This is the front end of a servo motor, which hangs by it from a machine; we need 5,000 a year. Distances run rearward from the mounting face. The machine takes a 95 mm j6 spigot, 3 mm high, and four M8 bolts on a 115 mm circle, on the diagonals. A 70 mm hub turns with its face at 0 and must run clear. A 25 × 35 × 7 lip seal closes the shaft. Behind it a 6204 bearing (47 mm outside, 14 mm wide) starts at 12.5 mm; it carries 860 N across the shaft, and along it 175 N forward or 55 N rearward. The housing starts at 8 mm with a 90 mm H7 bore and four M4 threads, 58 by 88 mm apart. From 12 mm on, winding heads fill the ring between 27.9 and 40 mm radius (42.7 from 15 mm on). Dust and splashing water must stay out.

The bearing has to sit inside the winding heads, so its seat is a hub 53 mm across at the end, with about 3 mm of wall round the 47 mm M7 bore. A shoulder in front of the bearing takes the 175 N, and a bore circlip behind it the 55 N.

Milling this shape from solid would waste most of the block, so it is die-cast in A380 and turned from both sides. The pockets round the hub open rearward. A 3 mm web with six ribs joins hub and flange. Between the ribs the hub's root is cored, as it would otherwise be a 9 mm lump that shrinks and turns porous.

The front is recessed to 80 mm diameter, down to 1.5 mm behind the mounting face, which clears the machine's hub. The register is 4.5 mm long and carries an O-ring groove. The flange is a 103 mm square, 8 mm thick, and the M4 heads are sunk 4.4 mm to stay below the mounting face.

The model, in CadQuery:

```python
"""Front shield."""

import math
import cadquery as cq

FLANGE, FLANGE_CORNER, FLANGE_T = 103, 7.5, 8
SPIGOT_D, SPIGOT_H = 95, 3  # IEC 60072 spigot, j6
RECESS_D, RECESS_CHAMFER, RECESS_AT = 80, 1, 1.5  # its floor lies behind the shaft's shoulder, so that a hub runs clear
BOLT_PCD, BOLT_HOLE = 115, 9  # IEC 60072 FF115, for M8 bolts
FRONT_SCREWS, COUNTERBORE_D, COUNTERBORE_H = (58, 88), 7.5, 4.4
HALF = FLANGE / 2  # the axis lies this high above the underside
STOCK, DRAFT_OUT, DRAFT_IN, DRAFT_LOW, CAST_ROUND, STOCK_ROUND = 0.7, 1, 2, 3, 1, 0.6  # machining stock, drafts and root radius
LEAD_IN = 0.5  # chamfer on bores and spigots
CLEARANCE = {3: 3.4, 4: 4.5}  # ISO 273 medium
FRONT_REGISTER = 90
REGISTER_L = 4.5
REGISTER_PLAY = 0.03
REGISTER_WALL = 3
CORD_GROOVE_W = 2
CORD_GROOVE_H = 1.15
CORD_AT = 2.25
SEAL_OD = 35
SEAL_DEPTH = 7.3
TRACK_L = 12.5
FRONT_BEARING, FRONT_BEARING_AT = (20, 47, 14), TRACK_L  # 6204, located
BORE_TIGHT = 0.015
BORE_CLIP_GROOVE = 49.5
BORE_CLIP_SLOT = 1.85
SEAL_END = RECESS_AT + SEAL_DEPTH
FRONT_BEARING_END = FRONT_BEARING_AT + FRONT_BEARING[2]
FRONT_FLOOR, FRONT_HUB_D, FRONT_HUB_END = RECESS_AT + 3, 53, 31.5
WEB_BORE, RING_RELIEF_D, RING_RELIEF_H = 31, 41, 1.8  # behind the seal, and clear of the inner ring
RIBS, RIB_T, RIB_END = 6, 2.5, 11
HUB_POCKET_R, HUB_POCKET_ARC, HUB_POCKET_AT = (19.5, 21.7), 42, 5.5  # the hub's heavy root is cored between the ribs
FLANGE_STOCK = 0.5  # on both faces of the flange


def slope(degrees):
    return math.tan(math.radians(degrees))


def polar(radius, degrees):
    return radius * math.cos(math.radians(degrees)), radius * math.sin(math.radians(degrees))


def four(spacing):
    """The corners of a hole pattern."""
    return [(sx * spacing[0] / 2, sy * spacing[1] / 2) for sx, sy in ((1, 1), (-1, 1), (-1, -1), (1, -1))]


def rounded(corners):
    """A sketch through corners (x, y) or (x, y, radius)."""
    points = [c[:2] for c in corners]
    sketch = cq.Sketch().polygon([*points, points[0]])
    for x, y, *radius in corners:
        if radius:
            sketch = sketch.reset().vertices(cq.selectors.NearestToPointSelector((x, y, 0))).fillet(radius[0])
    return sketch.reset()


def turned(corners):
    """A body turned about the axis, from half its section with corners (r, z) or (r, z, radius)."""
    return cq.Workplane("XZ").placeSketch(rounded(corners)).revolve(360, (0, 0, 0), (0, 1, 0))


def inside(contour):
    """All that lies between a bored contour and the axis."""
    return turned([(0, contour[0][1]), *contour, (0, contour[-1][1])])


def outside(contour):
    """All that lies round a turned contour."""
    return turned([(FLANGE, contour[0][1]), *contour, (FLANGE, contour[-1][1])])


def octagon(corner, radius):
    """The corners of the body's square outline."""
    a = HALF
    b = HALF - corner
    return [(x, y, radius) for x, y in ((a, b), (b, a), (-b, a), (-a, b), (-a, -b), (-b, -a), (b, -a), (a, -b))]


def sector(inner, outer, arc):
    """The outline of a piece of a ring, even about X."""
    return (
        cq.Workplane("XY")
        .moveTo(*polar(inner, -arc / 2))
        .threePointArc((inner, 0), polar(inner, arc / 2))
        .lineTo(*polar(outer, arc / 2))
        .threePointArc((outer, 0), polar(outer, -arc / 2))
        .close()
        .val()
    )


def register_contour(diameter, shoulder, way):
    """A spigot with its O-ring groove, from the shoulder to the end; it points along way."""
    r = (diameter - REGISTER_PLAY) / 2
    near, far = CORD_AT - CORD_GROOVE_W / 2, CORD_AT + CORD_GROOVE_W / 2
    steps = [(r, 0), (r, near), (r - CORD_GROOVE_H, near), (r - CORD_GROOVE_H, far), (r, far), (r, REGISTER_L - LEAD_IN), (r - LEAD_IN, REGISTER_L)]
    return [(x, shoulder + way * z) for x, z in steps]


BOLTS = [polar(BOLT_PCD / 2, 45 + 90 * k) for k in range(4)]
FRONT_REGISTER_END = FLANGE_T + REGISTER_L
SPIGOT_CONTOUR = [(SPIGOT_D / 2 - LEAD_IN, -SPIGOT_H), (SPIGOT_D / 2, LEAD_IN - SPIGOT_H), (SPIGOT_D / 2, 0)]
SEAL_CONTOUR = [(RECESS_D / 2 + RECESS_CHAMFER, -SPIGOT_H), (RECESS_D / 2, RECESS_CHAMFER - SPIGOT_H), (RECESS_D / 2, RECESS_AT),
                (SEAL_OD / 2 + 0.3, RECESS_AT), (SEAL_OD / 2, RECESS_AT + 1), (SEAL_OD / 2, SEAL_END)]
HUB_CHAMFER = [(FRONT_HUB_D / 2 - LEAD_IN, FRONT_HUB_END), (FRONT_HUB_D / 2 + LEAD_IN, FRONT_HUB_END - 2 * LEAD_IN)]
FRONT_SEAT_R = (FRONT_BEARING[1] - BORE_TIGHT) / 2
BEARING_CONTOUR = [(FRONT_SEAT_R + LEAD_IN, FRONT_HUB_END), (FRONT_SEAT_R, FRONT_HUB_END - LEAD_IN), (FRONT_SEAT_R, FRONT_BEARING_AT),
                   (RING_RELIEF_D / 2, FRONT_BEARING_AT), (RING_RELIEF_D / 2, FRONT_BEARING_AT - RING_RELIEF_H),
                   (WEB_BORE / 2, FRONT_BEARING_AT - RING_RELIEF_H), (WEB_BORE / 2, SEAL_END)]


def front_rib(inner, outer):
    foot = RIB_T / 2 + 2 * CAST_ROUND
    side = [(foot, FRONT_FLOOR - 1), (foot, FRONT_FLOOR), (RIB_T / 2 + (RIB_END - FRONT_FLOOR) * slope(DRAFT_LOW), FRONT_FLOOR, CAST_ROUND), (RIB_T / 2, RIB_END, CAST_ROUND)]
    profile = rounded(side + [(-y, *rest) for y, *rest in reversed(side)])
    return cq.Workplane("YZ", origin=(inner, 0, 0)).placeSketch(profile).extrude(outer - inner)


def hub_pocket(z):
    lean = (z - HUB_POCKET_AT) * slope(DRAFT_LOW)
    outline = sector(HUB_POCKET_R[0] - lean, HUB_POCKET_R[1] + lean, HUB_POCKET_ARC + 6 * lean)
    pocket = cq.Sketch().face(outline).vertices().fillet(CAST_ROUND).reset()
    return pocket.moved(cq.Location(cq.Vector(0, 0, z)))


def front_shield_casting():
    """Parted at the back of the flange."""
    face, back, rim, hub = -FLANGE_STOCK, FLANGE_T + FLANGE_STOCK, FRONT_REGISTER_END + STOCK, FRONT_HUB_END + STOCK
    register, seat, step = FRONT_REGISTER / 2, FRONT_BEARING[1] / 2 - LEAD_IN, FRONT_BEARING_AT + STOCK
    core = (
        cq.Workplane("XY")
        .placeSketch(hub_pocket(HUB_POCKET_AT), hub_pocket(step + 1))
        .loft()
        .faces("<Z")
        .edges()
        .fillet(STOCK_ROUND)
    )
    casting = (
        cq.Workplane("XY")
        .placeSketch(rounded(octagon(FLANGE_CORNER, CAST_ROUND)))
        .extrude(back - face, taper=DRAFT_IN)
        .rotate((0, 0, 0), (1, 0, 0), 180)
        .translate((0, 0, back))
    )
    # spigot, and register
    spigot, recess = SPIGOT_D / 2 + STOCK, RECESS_D / 2 - STOCK
    casting = casting.union(inside([(spigot, -SPIGOT_H - STOCK), (spigot + 0.2, face, STOCK_ROUND), (spigot + 2, face), (spigot + 2, 0)]))
    casting = casting.union(inside([(register + 3, FLANGE_T), (register + 3, back), (register + STOCK + 0.2, back, STOCK_ROUND), (register + STOCK, rim)]))
    # the ring pocket round the bearing hub, and its ribs
    wall = register - REGISTER_WALL
    root = FRONT_HUB_D / 2 + (hub - FRONT_FLOOR) * slope(DRAFT_OUT)
    casting = casting.union(inside([(root + 1, FRONT_FLOOR), (root + 1, hub)]))
    casting = casting.cut(turned([(wall, rim), (wall - (rim - FRONT_FLOOR) * slope(DRAFT_IN), FRONT_FLOOR, CAST_ROUND), (root, FRONT_FLOOR, CAST_ROUND),
                                  (FRONT_HUB_D / 2, hub), (wall, hub)]))
    rib = front_rib(FRONT_HUB_D / 2, wall)
    for k in range(RIBS):
        casting = casting.union(rib.rotate((0, 0, 0), (0, 0, 1), 360 / RIBS * k))
    # the recess and the cored bore
    floor, relief = RECESS_AT - FLANGE_STOCK, FRONT_BEARING_AT - RING_RELIEF_H - 0.3
    casting = casting.cut(inside([(recess, -SPIGOT_H - STOCK), (recess - 0.3, floor, STOCK_ROUND), (SEAL_OD / 2 - LEAD_IN, floor), (SEAL_OD / 2 - 1, SEAL_END - STOCK, STOCK_ROUND),
                                  (WEB_BORE / 2 - STOCK, SEAL_END - STOCK), (WEB_BORE / 2 - LEAD_IN, relief),
                                  (RING_RELIEF_D / 2 - 0.4, relief, STOCK_ROUND), (RING_RELIEF_D / 2 - 0.3, step),
                                  (seat - (hub - step) * slope(DRAFT_IN), step, STOCK_ROUND), (seat, hub)]))
    for k in range(RIBS):
        casting = casting.cut(core.rotate((0, 0, 0), (0, 0, 1), 180 / RIBS + 360 / RIBS * k))
    return casting


shield = front_shield_casting()
# from the rear: hub, bearing seat, circlip groove, register
shield = shield.cut(inside([(FLANGE, FRONT_HUB_END), (FLANGE, FRONT_HUB_END + 1)]))
shield = shield.cut(outside(HUB_CHAMFER))
shield = shield.cut(inside(BEARING_CONTOUR))
shield = shield.cut(inside([(BORE_CLIP_GROOVE / 2, FRONT_BEARING_END), (BORE_CLIP_GROOVE / 2, FRONT_BEARING_END + BORE_CLIP_SLOT)]))
past = FRONT_REGISTER / 2 - REGISTER_WALL - 1
shield = shield.cut(outside([*register_contour(FRONT_REGISTER, FLANGE_T, 1), (past, FRONT_REGISTER_END), (past, FRONT_HUB_END)]))
# from the front: mounting face, spigot, recess, seal seat
shield = shield.cut(inside([(FLANGE, -SPIGOT_H - 1), (FLANGE, -SPIGOT_H)]))
shield = shield.cut(outside(SPIGOT_CONTOUR))
shield = shield.cut(inside(SEAL_CONTOUR))
shield = shield.copyWorkplane(cq.Workplane("XY")).pushPoints(BOLTS).circle(BOLT_HOLE / 2).cutThruAll()
shield = (
    shield.copyWorkplane(cq.Workplane("XY").workplane(invert=True))
    .pushPoints(four(FRONT_SCREWS))
    .cboreHole(CLEARANCE[4], COUNTERBORE_D, COUNTERBORE_H)
)

result = shield
```
